The liquid tank of a small spraying drone lies on two bars that run between the landing legs. This is the front one.

- Each end sits in a clamp with a 12 mm bore. The leg axes are 259.8 mm apart at this height, and the bar must stop 16 mm short of each.
- The clamps reach 31 mm inward from the leg axes. An M3 screw crosses each clamp 24 mm from the leg axis, through the bar; the two screws are parallel.
- Four rubber pads, shaped for a 12 mm round, carry the tank at 19 and 57 mm either side of the middle.
- The pads together press with up to 120 N in a hard pull-up.
- Spray chemicals and mud; 400 a year.

Between the clamp mouths the bar spans 198 mm. With 120 N spread over four pads, the moment at the middle is 60 x 98.9 - 30 x 76 = 3,650 N mm.

A 12 mm tube with a 2 mm wall has a section modulus of 136 mm³, so the stress is 27 MPa, low for 6061-T6. That leaves a reserve for landing knocks, which I have not worked out.

The bar is sawn to 227.8 mm, which leaves the 16 mm at each leg. Two parallel 3.4 mm cross holes, 105.9 mm either side of the middle, take the clamp screws, so the bar can neither slide out nor turn. Anodising protects it from the spray. Nothing else is needed, and a plain sawn tube asks for no tooling beyond a drilling jig.

The part in build123d (millimetres):

```python
"""Front crossbar."""

import math
from build123d import *

M3_CLEAR = 3.4
SKID_D, SKID_WALL, SKID_X, SKID_HALF, SKID_R, SKID_LEAN, LEG_SLOPE = 12, 2, 183, 187, 40, 30, 47
FRONT_BAR_Z = 98
TEE_SCREWS = (11.5, 24)
TEE_BAR_END = 16
CUT = Mode.SUBTRACT
sin = lambda degrees: math.sin(math.radians(degrees))
cos = lambda degrees: math.cos(math.radians(degrees))
tan = lambda degrees: math.tan(math.radians(degrees))


def leg_point(z):
    """The middle of the front right leg at height z."""
    rise = (z - SKID_D / 2) / cos(SKID_LEAN)
    return Vector(SKID_X - rise * sin(SKID_LEAN), SKID_HALF + SKID_R * sin(LEG_SLOPE) - (rise - SKID_R * (1 + cos(LEG_SLOPE))) / tan(LEG_SLOPE), z)


bar_half = lambda z: leg_point(z).X - TEE_BAR_END
z = FRONT_BAR_Z

with BuildPart() as bar:
    with BuildSketch(Plane.YZ):
        Circle(SKID_D / 2)
        Circle(SKID_D / 2 - SKID_WALL, mode=CUT)
    extrude(amount=bar_half(z), both=True)
    with Locations(*[(side * (leg_point(z).X - TEE_SCREWS[1]), 0) for side in (1, -1)]):
        Cylinder(M3_CLEAR / 2, 2 * SKID_D, mode=CUT)

result = bar.part
```
